A service door closes an opening in the flat, sloping roof of a floating instrument cabin, and its outer leaf is wanted here, 60 a year. Datum is the opening's centre. The opening is 540 × 750 mm with 30 mm corner radii, a seal lies from 10 to 30 mm outside it, and hinge lugs stand on the roof from 328 mm out on one 750 mm side. On the opposite side a latch turns 240 mm from the centre; it needs a window 62 mm across the door and 34 mm along it, centred at 223 mm, and M5 threads 28 mm to each side along the door. A frame of 40 mm aluminium tubes behind the leaf takes wind and pushes of 150 N; rain runs over it.

Since the roof is flat here and tubes behind take the bending, the leaf can be a plain plate. It measures 620 × 830 mm, 40 mm larger than the opening all round. That covers the seal with 10 mm to spare and leaves 18 mm to the hinge lugs. The corner radius is 70 mm, so the overlap stays the same round the corners.

Aluminium 5052-H32, 3 mm thick, can be welded to the tubes and weighs about 4 kg, easy to lift by hand. One laser cut makes the outline, the latch window of 62 × 34 mm and two 6.4 mm holes. Those take clinch nuts, because the plate is too thin for good M5 threads.

CAD program (OpenSCAD, mm):

```openscad
// Door.

$fn = 192;

CLINCH_M5 = 6.4;
SHELL_T = 3;
DOOR = [540, 750];
DOOR_R = 30;
OPENING_Z = 320;
HATCH_LAP = 40;
SEAL_GAP = 10;
LATCH_Z = 350;
LATCH_CUT = [34, 62];
LATCH_SCREWS = 56;
LATCH_RISE = 17;
LATCH_EDGE = LATCH_Z - OPENING_Z;
DOOR_LATCH = [LATCH_EDGE - DOOR[0] / 2, 0];

module rounded_rectangle(size, r) {
    offset(r = r)
        square([size[0] - 2 * r, size[1] - 2 * r], center = true);
}

module door_outline(grow) {
    rounded_rectangle([DOOR[0] + 2 * grow, DOOR[1] + 2 * grow], DOOR_R + grow);
}

module door() {
    translate([0, 0, SEAL_GAP])
        linear_extrude(height = SHELL_T)
            difference() {
                door_outline(HATCH_LAP);
                translate(DOOR_LATCH + [LATCH_RISE, 0]) {
                    rounded_rectangle([LATCH_CUT[1], LATCH_CUT[0]], 2);
                    for (side = [-1, 1])
                        translate([0, side * LATCH_SCREWS / 2])
                            circle(d = CLINCH_M5);
                }
            }
}

door();
```
